- Upright spray pipe in a rear corner of a washing cabinet; it sprays the load from the side and feeds an arm above it.
- Datum: the pipe seat in the tee below. The tee's socket is 33.9 mm wide and 11 mm deep, with a 27.3 mm bore.
- The arm above is 33.7 x 3.2 mm pipe with a 45° end. Its axis is level, 741 mm above the datum, and points the way the riser sprays.
- The load turns between 125 and 625 mm above the datum.
- Nozzles have an M8 x 1 taper thread, measure 10 mm across flats and pass 2.7 L/min each at 3 bar.
- The riser sprays about 35 L/min and passes 38 L/min on to the arm.
- Detergent at 80 °C.
- A stay is welded to its back, 111 mm up.
- Two per machine, 120 a year.

At 2.7 L/min each, 35 L/min needs 13 nozzles. I set them in one row at 54 mm pitch, from 50 to 698 mm above the seat, so the spray runs past both ends of the load.

The pipe is 304 stainless, 33.7 x 3.2 mm. Pressure hardly matters: 0.3 x 27.3 / (2 x 3.2) = 1.3 MPa. The thread decides the wall, because 3.2 mm holds three turns of M8 x 1, against a push of only 15 N on each nozzle. That saves welding on 13 bosses. The 73 L/min entering at the bottom flows at 2.1 m/s.

The lower end is sawn square for the socket. The upper end is mitred at 45°, short on the nozzle side, and meets the arm without an elbow. The holes are jig drilled and tapped before welding.

The model, in CadQuery:

```python
"""Riser."""

import cadquery as cq

SPRAY_PIPE = (33.7, 3.2)
LOW_Z = 582
HIGH_Z = 1345
NOZZLE_PITCH = 54
RISER_JETS = [50 + k * NOZZLE_PITCH for k in range(13)]
TEE_SEAT = 22

d, wall = SPRAY_PIPE
length = HIGH_Z - LOW_Z - TEE_SEAT

pipe = cq.Workplane("XY").circle(d / 2).circle(d / 2 - wall).extrude(length + d)

# Top sawn at 45 degrees, falling toward +x
offcut = (
    cq.Workplane("XZ")
    .polyline([(-2 * d, length + 2 * d), (2 * d, length - 2 * d), (2 * d, length + 2 * d)])
    .close()
    .extrude(d, both=True)
)

# Tapped M8 x 1 toward +x for the nozzles.
jets = (
    cq.Workplane("YZ")
    .pushPoints([(0, z) for z in RISER_JETS])
    .circle(8 / 2)
    .extrude(d)
)

result = pipe.cut(offcut).cut(jets)
```
